A 490 kN workshop press hangs its table from four columns; this is the left rear one. We build 600 a year. Heights are from the floor, widths from the line of pin holes.

- Pull: 490 x 595/860/2 = 169.5 kN, with the ram right over to the left.
- A 36 mm pin, pushed in by hand, holds the table at 522 mm and at five more heights, 140 mm apart.
- The table's slides run on an edge 45 mm inboard. The 12 mm head plate meets that edge from 1,635 to 1,875.
- The foot carries it at 118, between plates 91.5 mm apart.
- Cross members end 99 mm from the press's middle plane; the table starts at 115.
- The head's 1 mm cover has its outside 44 outboard from 1,675 to 1,824, then slopes through 2 inboard at 1,833 to 41 inboard at 1,876. Its M5 screw sits 32 outboard at 1,698.
- A handle eye takes two M5 screws inside, 6 and 34 outboard at 1,611.
- A crane hook must catch under the cover.

This column mainly pulls, so a flat bar does, and its weakest place is beside a pin hole. At 90 x 15 mm with a 37 mm hole, 169,500 N/(53 x 15 mm²) gives 213 MPa. S355 leaves room for that; S235 would be close to yield. The pin bears with 169,500/(36 x 15) = 314 MPa. The hole's 1 mm of play lets the pin go in by hand.

The outline and the six pin holes are laser-cut from plate. The inboard edge stays straight for the table's slides. Above 1,673 mm the outboard edge steps in to 42 mm, and the top slopes, so that the column stays inside the cover.

A 45 mm hole at 1,780 mm takes the crane's hook and disappears under the cover. The cover's M5 thread goes right through. The two M5 holes for the handle eye are 9 mm deep from the inner face. Powder coat follows welding, with the threads masked.

CAD program (CadQuery, mm):

```python
"""Left rear upright."""

import cadquery as cq

POST_X, POST_W, POST_T, POST_Z = 430, 90, 15, 118
HOLE_D, HOLE_Z, HOLE_PITCH, HOLES = 37, 522, 140, 6
LIFT_AT, LIFT_D = (8, 1780), 45  # for the crane's hooks, under the panels
POST_SCREW = (462, 1698)
BAIL_X = -450
BAIL_Z = 1611
EYE_SCREW = 14
SIDES = (-1, 1)
ORIGIN = (0, 0, 0)


def upright_blank():
    """On its line of holes, heights from the floor, the outer edge toward +x."""
    half = POST_W / 2
    return (
        cq.Workplane("XY")
        .polyline([(-half, POST_Z), (half, POST_Z), (half, 1670), (half - 3, 1673), (half - 3, 1820), (-4, 1829), (3 - half, 1872), (-half, 1872)])
        .close()
        .extrude(POST_T)
        .faces(">Z")
        .workplane(origin=ORIGIN)
        .pushPoints([(0, HOLE_Z + k * HOLE_PITCH) for k in range(HOLES)])
        .hole(HOLE_D)
        .pushPoints([(POST_SCREW[0] - POST_X, POST_SCREW[1])])
        .hole(5)
        .pushPoints([LIFT_AT])
        .hole(LIFT_D)
    )


inner_face = 0

eye_screws = (
    cq.Workplane("XY", origin=(0, 0, inner_face))
    .pushPoints([(side * EYE_SCREW - BAIL_X - POST_X, BAIL_Z) for side in SIDES])
    .circle(5 / 2)
    .extrude(9)
)

result = upright_blank().cut(eye_screws)
```
